Cables from a fixed case to a sliding drawer ride on a folding arm of two equal links. This is the link at the case.

- Root pivot: a 4.2 mm post 15 mm in front of the case wall.
- The drawer's pivot lies directly ahead of it, 48 mm away when shut and 548 mm when open.
- The elbow carries a self-clinching post, for a 4.2 mm hole; the other link turns on it.
- When folded, the links lie across a 75 mm gap. The elbow may reach 320 mm sideways from the root.
- The link's underside rests 3.5 mm above the lowest plane allowed; the arm must never sag below that plane.
- Load: five cables, 2.4 to 4 mm thick, tied on, about 1 N in all. They need a loop of 20 mm radius at the elbow.
- Indoors; 3,000 a year.

Two links must span 548 mm without pulling straight, so each is 300 mm between pivots; 274 mm would leave nothing to spare. Folded, the elbow lies 299 mm sideways, inside the room given.

Sag decides the section. A flat strip of 16 x 1.5 mm steel weighs about 0.55 N and carries 1 N of cable. As a cantilever it would drop about 5.5 mm at the elbow, past the 3.5 mm allowed. One flange, 13 mm high, stiffens it and also gives the cables a wall to lie along, with five 4 mm holes for ties.

The flange stops 25 mm from the root and 45 mm from the elbow, where the cables need room to loop. Laser cutting and one bend in DC01 suit this shape, with powder coat against rust. The root hole is 4.5 mm, to turn freely on its post.

The model, in FreeCAD:

```python
"""Inner link. A link of the cable arm; the harnesses are tied to its flange, which leaves room for their loop at the elbow"""

import math

import FreeCAD as App
import Part
from FreeCAD import Vector

RAIL_T = 1.5
M4_CLEAR = 4.5
POST_D = 4.2
LINK_L = 300
LINK_W = 14
LINK_H = 13
ROOT_FREE = 25
ELBOW_FREE = 45

end_hole = POST_D
wall = LINK_W / 2 + 1 + 2 * RAIL_T

r = LINK_W / 2 + 1
outline = Part.Wire([
    Part.LineSegment(Vector(0, -r, 0), Vector(LINK_L, -r, 0)).toShape(),
    Part.Arc(Vector(LINK_L, -r, 0), Vector(LINK_L + r, 0, 0), Vector(LINK_L, r, 0)).toShape(),
    Part.LineSegment(Vector(LINK_L, r, 0), Vector(0, r, 0)).toShape(),
    Part.Arc(Vector(0, r, 0), Vector(-r, 0, 0), Vector(0, -r, 0)).toShape(),
])
plate = Part.Face(outline).extrude(Vector(0, 0, RAIL_T))
plate = plate.cut(Part.makeCylinder(M4_CLEAR / 2, RAIL_T))
plate = plate.cut(Part.makeCylinder(end_hole / 2, RAIL_T, Vector(LINK_L, 0, 0)))


def flange_point(y, z):
    return Vector(ROOT_FREE, y, z)


def bend_middle(radius):
    d = radius * math.sqrt(0.5)
    return flange_point(wall - 2 * RAIL_T + d, 2 * RAIL_T - d)


p1 = flange_point(0, 0)
p2 = flange_point(wall - 2 * RAIL_T, 0)
p3 = flange_point(wall, 2 * RAIL_T)
p4 = flange_point(wall, LINK_H)
p5 = flange_point(wall - RAIL_T, LINK_H)
p6 = flange_point(wall - RAIL_T, 2 * RAIL_T)
p7 = flange_point(wall - 2 * RAIL_T, RAIL_T)
p8 = flange_point(0, RAIL_T)
profile = Part.Wire([
    Part.LineSegment(p1, p2).toShape(),
    Part.Arc(p2, bend_middle(2 * RAIL_T), p3).toShape(),
    Part.LineSegment(p3, p4).toShape(),
    Part.LineSegment(p4, p5).toShape(),
    Part.LineSegment(p5, p6).toShape(),
    Part.Arc(p6, bend_middle(RAIL_T), p7).toShape(),
    Part.LineSegment(p7, p8).toShape(),
    Part.LineSegment(p8, p1).toShape(),
])
flange = Part.Face(profile).extrude(Vector(LINK_L - ELBOW_FREE - ROOT_FREE, 0, 0))

tie_holes = [
    Part.makeCylinder(4 / 2, 8, Vector(LINK_L * k / 6, wall, LINK_H - 4.5), Vector(0, -1, 0))
    for k in range(1, 6)
]

result = plate.fuse(flange).removeSplitter().cut(tie_holes)
Part.show(result)
```
